The face of our serving robot is a dark visor set flush in a window of the round head. Behind it we need one part that holds the visor in the window and carries the two lit eyes. 600 a year.

Datum: the head's centre, in mm.

- The head is a ball of radius 138 with a 3 wall. The visor has the same curve and thickness.
- The window reaches 106 to each side, 56 up and 74 down. Its corners are rounded by 18, with their points near (±100, 50) and (±96, −66).
- The eyes are opal plugs with 24.7 stems, square to the ball; their axes meet its outside 48 to each side and 6.6 below the centre. Each has a flange of 46 that seats on your part's back, 132.4 from the centre.
- A loudspeaker on each side reaches 35 forward of the centre.

No light may show round the eyes or at the window's edge. The part is never touched from outside.

The part must lie against the inside of the head and of the visor at once. Both are balls of radius 135, so it is a piece of a ball too, 134.95 mm in radius with 0.05 mm for the bond.

The eye flanges seat at 132.4 mm, which leaves a wall of 2.5 mm. Black ABS sheet is opaque as it comes and needs no paint. Vacuum forming suits a shallow cap, which leaves its mould freely.

Seen from the front it is 228 mm wide and 146 mm high, 8 mm beyond the visor each way. That lap is the bonding face to the head, and it blocks light at the window's gap. The corners end in a plane 60 mm ahead of the head's centre, well clear of the loudspeakers, and still cover the window's rounded corners.

The two eye holes are drilled square to the ball at 25 mm, so the stems have 0.15 mm of play a side. The flanges are opal like the stems and let light into that gap, so the plugs are bonded in with black adhesive, which must fill it all round.

The part in build123d (millimetres):

```python
"""Mask. Laps the window from inside; visor and eyes are bonded to it."""

import math
from build123d import *

WALL = 3  # formed ABS
GLUE = 0.05
HEAD_R = 138
VISOR_TOP, VISOR_SIDE, VISOR_CHIN = (0, 56), (106, -8), (0, -74)  # from the head's centre
MASK_T, MASK_LAP, MASK_Y = 2.5, 8, -60
EYE_X, EYE_Z, EYE_D = 48, -7, 25


def drilled(places, d, depth=10):
    """Holes square to a skin."""
    with Locations(*places):
        Cylinder(d / 2, 2 * depth, mode=Mode.SUBTRACT)


EYE_AT = [Location(Plane((0, 0, 0), (0, 0, 1), (0, -1, 0))) * Rot(0, math.degrees(math.asin(EYE_Z / HEAD_R)), 0) * Rot(s * math.degrees(math.asin(EYE_X / HEAD_R)), 0, 0) for s in (-1, 1)]
MASK_R = HEAD_R - WALL - GLUE

with BuildPart() as mask:
    Sphere(MASK_R, rotation=(0, 0, 90))
    Sphere(MASK_R - MASK_T, rotation=(0, 0, 90), mode=Mode.SUBTRACT)
    with Locations((0, MASK_Y, (VISOR_TOP[1] + VISOR_CHIN[1]) / 2)):
        Box(2 * (VISOR_SIDE[0] + MASK_LAP), HEAD_R, VISOR_TOP[1] - VISOR_CHIN[1] + 2 * MASK_LAP, align=(Align.CENTER, Align.MAX, Align.CENTER), mode=Mode.INTERSECT)
    drilled([eye * Pos(0, 0, HEAD_R) for eye in EYE_AT], EYE_D)

result = mask.part
```
